Meter and relay wires connect to a resin-cast transformer at threaded posts set in its front face, four to a unit and 24,000 a year. An M6 × 12 screw with 12 mm washers, 3.2 mm thick together when flat, clamps a ring lug about 1 mm thick on the post, and a 2 mm copper wire carrying 5 A arrives on the same axis from behind, to be soldered. Posts stand 22 mm apart, an earthed plate lies 14 mm below their axis, and the screw's torque and pull must not loosen them in the resin.

Brass takes both thread and solder, and a round post is quick to turn from bar. Its 12 mm diameter matches the washers, so the lug is backed all round, and leaves 8 mm of resin to the earthed plate.

The screw reaches 12 − 3.2 − 1 = 7.8 mm into a thread 11 mm deep, so it clamps before it bottoms. The hole is blind, which keeps resin out.

In the closed end a cup, 2.2 mm wide and 4 mm deep, takes the wire and its solder. With a length of 24 mm, nearly 4 mm of solid brass remains between cup and screw hole.

A groove 2 mm wide and 2 mm deep, 18 mm from the face, keys the post against pull. It lies behind the screw hole, where the post is almost solid. The rim is to be knurled against turning; the knurl is not drawn.

CAD program (OpenSCAD, mm):

```openscad
// Terminal insert. Knurled against turning; its lead is soldered into the cup in the closed end.

$fn = 96;

M6 = [6, 5, 11, 14];  // diameter, drill, thread depth, drill depth
EDGE = 0.5;
DRILL_POINT = 118;
TERMINAL_D = 12;
TERMINAL_L = 24;
TERMINAL_GROOVE = [18, 2, 2];  // start, width, depth
SOLDER_CUP = [2.2, 4];  // diameter, depth
eps = 0.01;

// The room of a drilled hole with its point, down from z = 0.
module drilled(d, depth) {
    rotate_extrude()
        polygon([
            [0, eps],
            [0, -depth - d / 2 / tan(DRILL_POINT / 2)],
            [d / 2, -depth],
            [d / 2, eps]
        ]);
}

module blind_thread(d, drill, depth, drill_depth) {
    drilled(drill, drill_depth);
    translate([0, 0, -depth])
        cylinder(d = d, h = depth + eps);
}

// The room of a groove that keys an insert into the resin.
module anchor_groove(d, start, width, depth) {
    translate([0, 0, -start - width])
        difference() {
            cylinder(r = d, h = width);
            translate([0, 0, -eps])
                cylinder(d = d - 2 * depth, h = width + 2 * eps);
        }
}

module terminal_body() {
    r = TERMINAL_D / 2;
    rotate_extrude()
        polygon([
            [0, -TERMINAL_L],
            [r, -TERMINAL_L],
            [r, -EDGE],
            [r - EDGE, 0],
            [0, 0]
        ]);
}

difference() {
    terminal_body();
    anchor_groove(TERMINAL_D, TERMINAL_GROOVE[0], TERMINAL_GROOVE[1], TERMINAL_GROOVE[2]);
    blind_thread(M6[0], M6[1], M6[2], M6[3]);
    translate([0, 0, -TERMINAL_L])
        rotate([180, 0, 0])
            drilled(SOLDER_CUP[0], SOLDER_CUP[1]);
}
```
